- Joins a left and a right wheel of a pool cleaner, which turn freely on it, and passes through the chassis.
- Datum: the robot's centre plane; distances are along the axle, the same on both sides.
- Chassis bushes are centred at 160.5 mm. Each wheel's sleeve runs from 167.5 to 199.5 mm and is 13.2 mm outside.
- Bushes and sleeves will be bored 0.3 mm over your diameter. The sleeve needs at least 2 mm of wall.
- Each wheel must be kept on with 0.5 mm to spare at the sleeve's outer end, and come off with a common tool.
- Fixings beyond the sleeve: within 10 mm of the axis and 210 mm of the centre.
- Worst load: 150 N on one tyre, at 204 mm.
- Chlorinated water; 40,000 a year.

The load sits 43.5 mm outside the bush, so the axle bends with 150 × 43.5 = 6,500 N mm. At 6 mm diameter that would be about 308 MPa, beyond the yield of soft 316 stainless. At 8 mm it is 130 MPa. The matching 8.3 mm bore leaves the wheel's sleeve 2.45 mm of wall.

I take 316 bright bar because it resists chlorinated water and its drawn surface can serve as the running surface. The lathe only has to work on the ends.

The length is 400 mm, which puts each end face at 200 mm. A screw and washer pulled against that face leave the wheel its 0.5 mm, however hard the screw is tightened. Each end is tapped M4, 12 mm deep, with the core hole 3 mm deeper for the tap. Chamfers of 0.5 mm lead the axle through the bushes.

The part in FreeCAD (millimetres):

```python
"""Axle."""

import FreeCAD as App
import Part
from FreeCAD import Vector

AXLE_D = 8
AXLE_THREAD = 4
AXLE_TAP_DRILL = 3.3
AXLE_THREAD_DEPTH = 12
HUB_X = 167.5
SLEEVE_LENGTH = 32
AXLE_LENGTH = 2 * (HUB_X + SLEEVE_LENGTH + 0.5)


axle = Part.makeCylinder(AXLE_D / 2, AXLE_LENGTH, Vector(0, 0, -AXLE_LENGTH / 2))
axle = axle.makeChamfer(0.5, [e for e in axle.Edges if isinstance(e.Curve, Part.Circle)])

tip, core = AXLE_LENGTH / 2 - AXLE_THREAD_DEPTH - 3, AXLE_TAP_DRILL / 2
hole = Part.makeCone(0, core, 0.6 * core, Vector(0, 0, tip - 0.6 * core)).multiFuse([
    Part.makeCylinder(core, 3, Vector(0, 0, tip)),
    Part.makeCylinder(AXLE_THREAD / 2, AXLE_THREAD_DEPTH, Vector(0, 0, tip + 3)),
])
axle = axle.cut(hole)
axle = axle.cut(hole.rotated(Vector(0, 0, 0), Vector(1, 0, 0), 180))

result = axle.removeSplitter()
Part.show(result)
```
